- Pivot for a swinging contact arm in a breaker's crossbar. One pin serves each of the three poles, and all three are to be the same: 300,000 a year.
- Datum: middle plane of the arm, along the pivot axis.
- Arm: 3 mm thick, 3.1 mm hole, turns up to 27° on the pin. It loads the pin with 26 N from its spring plus 11 N from the contact, 37 N together.
- Crossbar: plastic, 12 mm wide at the outer poles, with 3.1 mm holes in line.
- At the middle pole the crossbar's cheeks end at ±4.5 mm. Two drive links, 1.2 mm thick, turn on the pin at ±5.25 mm and push with 32 N each.
- Mechanism frame: ±12 mm.
- The pin goes in from one side and must stay in for 10,000 operations.

One pin has to suit both arrangements, so it grips 12 mm: the full crossbar at the outer poles, and the cheeks with their two links at the middle one.

The shank is 3 mm, which runs with 0.1 mm of play in the 3.1 mm holes. The middle pin works hardest: the links push on it 5.25 mm either side of the middle, and the arm and the crossbar's cheeks push back between them. Even with all of that push-back at the middle, 32 x 5.25 = 168 N·mm on a 3 mm round is about 63 MPa. Soft cold-heading steel C10C is ample for that.

A head 5 mm wide and 1 mm thick stops the pin on one side. On the other, a groove 2.5 mm in diameter and 0.5 mm wide takes a spring clip, so the pin goes in from one side. The shank runs 1.5 mm past the groove to back up the clip.

Cold heading forms head and shank from wire without chips, and the groove is rolled. Zinc plating keeps off rust.

The part in OpenSCAD (millimetres):

```openscad
// Arm pin.

$fn = 96;

SEAT_D = 2.5;
BLOCK_HALF = 6;
TAIL_D = 3;
ARM_PIN = [[5, -BLOCK_HALF - 1, -BLOCK_HALF], [TAIL_D, -BLOCK_HALF, BLOCK_HALF + 2]];  // diameter, from, to
ARM_GROOVES = [[SEAT_D, BLOCK_HALF, BLOCK_HALF + 0.5]];
eps = 0.01;

// A round piece from [diameter, from, to] steps along z.
module turned(steps) {
    for (s = steps)
        translate([0, 0, s[1]])
            cylinder(d = s[0], h = s[2] - s[1]);
}

module tube(outside, wall, length) {
    difference() {
        cylinder(d = outside, h = length);
        translate([0, 0, -eps])
            cylinder(r = outside / 2 - wall, h = length + 2 * eps);
    }
}

difference() {
    turned(ARM_PIN);
    for (g = ARM_GROOVES)
        translate([0, 0, g[1]])
            tube(g[0] + 2, 1, g[2] - g[1]);
}
```
